The electronics bay at the back of a spraying drone is a tray below and a cover above. A frame member passes through both side walls, and spray must not get in round it.

Seen from the side, from the member's centre, y rearward and z up, in mm:

- The member is 20 x 60, its long side leaning 15° from upright, top toward the nose.
- The tray's notch runs from y = -15 to 18.5 at its floor, z = -32.6, and widens to -17.3 and 20.8 at z = 10.5.
- The cover's notch runs from y = -18.5 to 9 at z = 11.9, and up to z = 32.4.
- The part sits inside the wall. From its inboard face to the wall there is 4.5 mm at the tray's rim, and a little less lower down; to the cover's wall it is 4.9.
- A foam gasket closes the 1.4 mm gap between the tray's rim and the cover. It stops at y = -22 and starts again at y = 23, and the part closes the gap between.
- The member's ends are free when the part goes on.
- No load but its own squeeze.
- Two for each aircraft, 800 a year.

A flat ring of foam does this, cut from 6 mm sheet on a steel-rule die. The tray leaves 4.5 mm or less, so the foam is squeezed against it by at least 1.5 mm, and against the cover by 1.1. Sheet of 5 mm would only just bear on the cover: a squeeze of 0.1 mm is less than the sheet and the moulded cover vary, so spray could get in there.

The opening is the member's section less 0.3 mm on every side, leaning 15° like the member. The foam is stretched over the free end and grips all round. That allows a closed ring, with no slit to leak. But its sides are stretched by only 1 to 3%, and nothing stands behind it, so on its grip alone the walls could push it inboard and undo the squeeze. It is therefore also glued to the member all round, with its inboard face 18 mm from the member's end, and the glue must set before tray and cover go on.

Outside, it is an upright rectangle of 47 x 74 mm with 2 mm corners. This covers the notches of tray and cover together, with a lap of 4.5 mm above, below and at the front, and 3.2 at the back, where the tray's notch is widest. The ends of the gasket stand 45 mm apart, so the ring presses on each of them by 1 mm. A ring 45 mm wide would only just touch them, and foam cut a little short would leave a gap for spray. The thinnest band of foam round the member, above it, is still 5.7 mm, so it doesn't tear as it is pulled on.

The model, in build123d:

```python
"""Member collar. Foam that grips the rear cross member, and covers its notches in tray and cover from inside.
It is glued to the member all round, with its inboard face 18 from the member's end.
x is rearward, y up and z along the member, whose centre is at x = 40, y = -11.9."""

from build123d import *

CUT = Mode.SUBTRACT
FRAME_Z, SLOPE = 431, 15
RAIL_W, RAIL_H, RAIL_END = 20, 60, 362
RAIL_TOP = RAIL_H / 2
CROSS_V = RAIL_END - RAIL_W / 2
COLLAR_Y = (17, 64)  # presses by 1 on each end of the gasket
COLLAR_Z = (-49, 25)
REAR_Y = 300
REAR_Z = 534
FOAM_T = 6  # squeezed by 1.1 against the cover, and by 1.5 or more against the tray
FRAME = Location((0, 0, FRAME_Z), (SLOPE, 0, 0))
REAR = Pos(0, REAR_Y, REAR_Z)


def seen(place, other):
    """The other place in this one's coordinates."""
    return place.inverse() * other


def outline(points, plane=Plane.XY):
    """A closed sketch through (u, v) corners; a third number rounds that corner."""
    if sum(a[0] * b[1] - a[1] * b[0] for a, b in zip(points, [*points[1:], points[0]])) < 0:
        points = points[::-1]
    face = Face(Wire.make_polygon([p[:2] for p in points]))
    for u, v, *radius in points:
        face = rounded(face, [(u, v)], radius[0]) if radius else face
    return plane * face


def rounded(face, corners, radius):
    for corner in corners:
        face = face.fillet_2d(radius, [face.vertices().sort_by_distance(corner)[0]])
    return face


def rectangle(u, v, radius=0, plane=Plane.XY):
    corners = [(u[0], v[0]), (u[1], v[0]), (u[1], v[1]), (u[0], v[1])]
    return outline([(*c, radius) if radius else c for c in corners], plane)


def block(x, y, z, radius=0, mode=Mode.ADD, taper=0):
    """A pad or pocket between limits, from z[0] to z[1], with rounded upright corners."""
    extrude(rectangle(x, y, radius, Plane.XY.offset(z[0])), z[1] - z[0], taper=taper, mode=mode)


corners = [seen(REAR, FRAME * Pos(0, CROSS_V + a * (RAIL_W / 2 - 0.3), b * (RAIL_TOP - 0.3))).position for a, b in ((-1, -1), (1, -1), (1, 1), (-1, 1))]
with BuildPart() as collar:
    block(COLLAR_Y, COLLAR_Z, (0, FOAM_T), 2)
    extrude(outline([(p.Y, p.Z) for p in corners]), FOAM_T, mode=CUT)

result = collar.part
```
